- Closes a toy drone's slide-in battery pack for good, and keeps the pack in the aircraft until a thumb frees it.
- 200,000 a year, plus spare packs.
- Coordinates: x from the pack's front face toward the tail, z from its underside.
- Tray: 48 x 21 mm outline, 1.05 mm walls, rim at z 9.95, with a notch 4.1 wide at the tail. The cell, with its protection board, lies from x 3.8 to 45.8, top z 9.15, and nothing may press on it.
- Connector in the tray's front: 6.4 wide, 3.4 high, top level with the rim; its 8.4 wide flange ends at x 1.92 and needs backing against plugging forces.
- A circuit board lies over the pack from the front to x 31.5, underside z 11.4.
- Behind the board, the aircraft's shell has a cross wall from x 42.4 to 43.5, lower edge z 14.05. Aft of it is a thumb opening 10.6 wide.
- The pack moves straight in and out along x.

A separate catch would need a spring and a pin, so the latch is moulded on the lid in ABS, which also welds to a tray of the same resin. It has to start behind the board, at x 31.9. From a foot there it runs 14.5 mm to the tail, 9.6 wide, and tapers from 1.5 to 1.05 mm to spread the bending.

A ramped barb rises 0.6 mm above the wall's lower edge and hooks in front of it with 0.35 mm of play. Going in, the ramp pushes the latch down by itself. Ribs and a 0.6 mm rim give the thumb grip. The lid is closed under the latch, so the cell stays covered. The price is one slide in the mould, from the tail, to form the gap.

Below, a ridge 0.4 mm wide and 0.3 high follows the middle of the tray's wall and melts in ultrasonic welding. Two ribs back the connector's flange, and a lip and tab locate the tail. All of them keep clear of the cell.

CAD program (CadQuery, mm):

```python
"""Battery lid, drawn in its place in the aircraft: the pack's front face, the brief's x 0, is at x -10.5 here, and its underside, the brief's z 0, at z 9.6."""

from math import atan2, cos, degrees, radians, sin, tan
import cadquery as cq

SIDES = (1, -1)
WALL = 1.1
BELLY = 8.5
FLOOR = BELLY + WALL
TAIL = 37.5
NOTCH_X = 33.0
PACK_L, PACK_W, PACK_H, PACK_WALL = 48, 21, 11, 1.05
PACK_FRONT, PACK_TOP = TAIL - PACK_L, FLOOR + PACK_H
PACK_SEAM = PACK_TOP - PACK_WALL
PACK = [(PACK_FRONT, PACK_W / 2, 1.5), (36.3, PACK_W / 2, 1.5), (TAIL, 5.4, 10)]
LATCH_W, LATCH_PAD, LATCH_END, LATCH_SLOT_Y = 9.6, 23.4, TAIL - 0.1, 3.3
NAIL_RIDGE, PAD_RIBS = (1.0, 0.6), (34.0, 34.8, 35.6)  # width and height of the pad's rim; its grip ribs
LATCH_FOOT, LATCH_ROOT, LATCH_T, LATCH_RAMP = 21.4, 22.9, 1.5, 29.0  # the latch stands above the closed lid, and tapers to its tip
LATCH_GAP = 0.25
LATCH_CATCH = 0.6
LATCH_PLAY = 0.35
LATCH_X, LATCH_TOP = NOTCH_X - WALL - LATCH_PLAY, LATCH_PAD + LATCH_GAP + LATCH_CATCH
LID_LIP, LID_TAB = 0.9, 4.0
DIRECTOR_W, DIRECTOR_H = 0.4, 0.3  # the ridge that melts in the ultrasonic weld
CELL_L = 42
CELL_X = 14.3
CONTACT_W = 6.4
CONTACT_H = 3.4
CONTACT_L = 3.6
FLANGE_X, FLANGE_T = PACK_WALL + 0.07, 0.8


def slope(angle):
    return tan(radians(angle))


def outline(inset, z):
    """The pack's rounded outline at height z, its edges moved in by inset."""
    (front, side, r0), (shoulder, _, r1), (tail, flat, r2) = PACK
    lean = degrees(atan2(tail - shoulder, side - flat))
    # centre, radius, and start and end angle of each corner
    arcs = [
        (front + r0, side - r0, r0, 180, 90),
        (shoulder - r1 * slope((90 - lean) / 2), side - r1, r1, 90, lean),
        (tail - r2, flat - r2 * slope(lean / 2), r2, lean, 0),
    ]
    arcs += [(x, -y, r, -end, -start) for x, y, r, start, end in reversed(arcs)]
    runs = [
        [
            cq.Vector(x + (r - inset) * cos(radians(a)), y + (r - inset) * sin(radians(a)), z)
            for a in (start, (start + end) / 2, end)
        ]
        for x, y, r, start, end in arcs
    ]
    edges = []
    for run, following in zip(runs, runs[1:] + runs[:1]):
        edges.append(cq.Edge.makeThreePointArc(*run))
        edges.append(cq.Edge.makeLine(run[-1], following[0]))
    return cq.Wire.assembleEdges(edges)


def pack_loft(inset0, z0, inset1, z1):
    return cq.Workplane(obj=cq.Solid.makeLoft([outline(inset0, z0), outline(inset1, z1)], True))


def drafted(x0, x1, y0, y1, start, end, draft=0.0):
    """A block that has its full size at height start, and narrows by the draft toward end."""
    inset = abs(end - start) * slope(draft)
    return (
        cq.Workplane("XY", origin=((x0 + x1) / 2, (y0 + y1) / 2, start))
        .rect(x1 - x0, y1 - y0)
        .workplane(offset=end - start)
        .rect(x1 - x0 - 2 * inset, y1 - y0 - 2 * inset)
        .loft(ruled=True)
    )


def tab_notch():
    return drafted(TAIL - 2, TAIL + 1, -LID_TAB / 2 - 0.05, LID_TAB / 2 + 0.05, PACK_SEAM - LID_LIP - 0.05, PACK_SEAM + 1, -3)


def latch_profile():
    """The top of the latch, from its foot over the barb and the thumb pad to the rim in which a nail hooks."""
    rim_w, rim_h = NAIL_RIDGE
    ribs = [(x + dx, LATCH_PAD + dz) for x in PAD_RIBS for dx, dz in ((-0.25, 0), (-0.1, 0.15), (0.1, 0.15), (0.25, 0))]
    return [(LATCH_FOOT, PACK_TOP - 0.2), (LATCH_FOOT + 0.05, LATCH_PAD - 0.9), (LATCH_FOOT + 1, LATCH_PAD), (LATCH_RAMP, LATCH_PAD), (LATCH_X - 0.5, LATCH_TOP), (LATCH_X, LATCH_TOP), (LATCH_X, LATCH_PAD), *ribs,
            (LATCH_END - rim_w, LATCH_PAD), (LATCH_END - rim_w, LATCH_PAD + rim_h), (LATCH_END - 0.3, LATCH_PAD + rim_h), (LATCH_END, LATCH_PAD + rim_h - 0.3)]


def latch_underside():
    """The gap under the latch opens toward the tail, for its stroke and for the mould's slide."""
    floor, under = PACK_TOP + 0.15, LATCH_PAD - LATCH_T
    return [(TAIL - 0.6, PACK_TOP - 0.2), (TAIL - 0.6, PACK_TOP), (LATCH_ROOT + 0.4, floor), (LATCH_ROOT, floor + 0.4), (LATCH_ROOT, under - 0.3), (LATCH_ROOT + 0.3, under), (LATCH_END, LATCH_PAD - PACK_WALL)]


def energy_director():
    """A ridge under the lid, on the middle of the tray's rim, that stops at the socket and at the tab. It is drawn as moulded: the weld melts it into the rim."""
    inner, outer = [
        pack_loft((PACK_WALL + s * DIRECTOR_W) / 2, PACK_SEAM, PACK_WALL / 2 + s * 0.03, PACK_SEAM - DIRECTOR_H)
        for s in SIDES
    ]
    socket = drafted(PACK_FRONT, PACK_FRONT + CONTACT_L, -CONTACT_W / 2 - 1.1, CONTACT_W / 2 + 1.1, FLOOR, PACK_TOP)
    return outer.cut(inner).cut(socket).cut(tab_notch())


lid = (
    pack_loft(0, PACK_SEAM, PACK_WALL * slope(3), PACK_TOP)
    .faces(">Z")
    .edges()
    .chamfer(0.3)
)

# two ribs back the socket's flange, and with a lip and tab at the tail they locate the lid; none lies over the cell
back_of_flange, cell_end = PACK_FRONT + FLANGE_X + FLANGE_T + 0.03, CELL_X + CELL_L / 2
rib = drafted(back_of_flange, back_of_flange + 1.4, CONTACT_W / 2 + 0.1, PACK_W / 2 - PACK_WALL - 0.08, PACK_SEAM, PACK_SEAM - CONTACT_H, 1)
lid = (
    lid.union(rib)
    .union(rib.mirror("XZ"))
    .union(drafted(cell_end + 0.15, TAIL - PACK_WALL - 0.05, -LID_TAB, LID_TAB, PACK_SEAM, PACK_SEAM - LID_LIP, 3))
    .union(drafted(cell_end + 0.5, TAIL - 0.05, -LID_TAB / 2, LID_TAB / 2, PACK_SEAM, PACK_SEAM - LID_LIP, 3))
    .union(energy_director())
)

latch = (
    cq.Workplane("XZ")
    .polyline(latch_profile() + latch_underside()[::-1])
    .close()
    .extrude(LATCH_W / 2, both=True)
)
slots = (
    cq.Workplane("XY", origin=(0, 0, LATCH_TOP))
    .pushPoints([(TAIL - 2.7, s * LATCH_SLOT_Y) for s in SIDES])
    .slot2D(3.0, 0.8)
    .extrude(PACK_TOP + 0.5 - LATCH_TOP)
)

result = lid.union(latch).cut(slots)
```
